The sprung wheel unit of a mobile robot slides up and down on two upright posts. Design the post.

- It stands on a base plate 8 mm thick and carries a top plate 6 mm thick. The plates' facing sides are 123 mm apart, and each has a 9 mm hole on the post's axis.
- Two PTFE-lined bushes, 16 mm bore and 17 mm long, run on it. Above the base plate, the lower one's centre moves between 15 and 35 mm, the upper one's between 88 and 108 mm.
- Rubber stop washers, 15.8 mm bore, grip it at both ends.
- Side loads: 290 N at the lower bush, and 190 N the other way at the upper. They come from 330 N on the tyre and 198 N of side grip.
- Floor dust; the movement never ends while driving.
- Two posts a wheel, two wheels a robot: 1,600 a year.

PTFE-lined bushes last only on a hard, smooth shaft, and dust makes this matter more. The post is therefore C45 bright bar, faced and tapped, ground centreless and hard chromed.

The diameter is 15.95 mm, which leaves 0.05 mm in the bushes. Bending is greatest at the lower bush: 190 N × 73 mm = 14 N m, about 35 MPa in the full section, so the bushes' bore sets the size and strength does not.

There is no shoulder. The ends, 123 mm apart, seat directly on the two plates, and an M8 thread in each end takes a screw through the plate's 9 mm hole. The threads are 18 mm deep, with the drill running to 23 mm. Both ends are alike, so the post cannot be fitted the wrong way up, and a plain cylinder can pass straight through the grinder.

CAD program (OpenSCAD, mm):

```openscad
// Guide post. Z 0 is at half its length, 61.5 mm above the base plate. Both ends are alike.

$fn = 96;

PITCH = 1.25;  // M8
LEAD_IN = 0.5;
FLOOR_Z = 42;
WHEEL_D = 180;
AXLE_Z = WHEEL_D / 2;
BLOCK_H = 62;
TRAVEL = 10;  // each way; the foot of a 5% ramp takes 7.5
GUIDE_D = 16;
GUIDE_PLAY = 0.05;
GUIDE_THREAD = 18;
GUIDE_DRILL = 23;
BUSH_FLANGE_T = 1;
TOWER_H = 27;
BLOCK_TOP = AXLE_Z + BLOCK_H / 2;
STOP_WASHER_T = 6;
GUIDE_TOP = BLOCK_TOP + TOWER_H + BUSH_FLANGE_T + TRAVEL + STOP_WASHER_T;
GUIDE_L = GUIDE_TOP - FLOOR_Z;
eps = 0.01;

// A hole from Z 0 down; blind ones end in the drill's point.
module drill(d, depth, point = false) {
    tip = point ? d / 2 / tan(70) : 0;
    rotate_extrude()
        polygon([
            [0, eps],
            [0, -depth - tip],
            [d / 2, -depth],
            [d / 2, eps]
        ]);
}

// Blind tapped hole: the thread at its major diameter, and the tap drill running on past it.
module tap_blind(size, pitch, thread, depth) {
    drill(size, thread);
    drill(round((size - pitch + 0.01) * 10) / 10, depth, point = true);
}

r = (GUIDE_D - GUIDE_PLAY) / 2;
end = GUIDE_L / 2;

difference() {
    rotate_extrude()
        polygon([
            [0, -end],
            [r - LEAD_IN, -end],
            [r, -end + LEAD_IN],
            [r, end - LEAD_IN],
            [r - LEAD_IN, end],
            [0, end]
        ]);

    for (side = [0, 1])
        mirror([0, 0, side])
            translate([0, 0, end])
                tap_blind(8, PITCH, GUIDE_THREAD, GUIDE_DRILL);
}
```
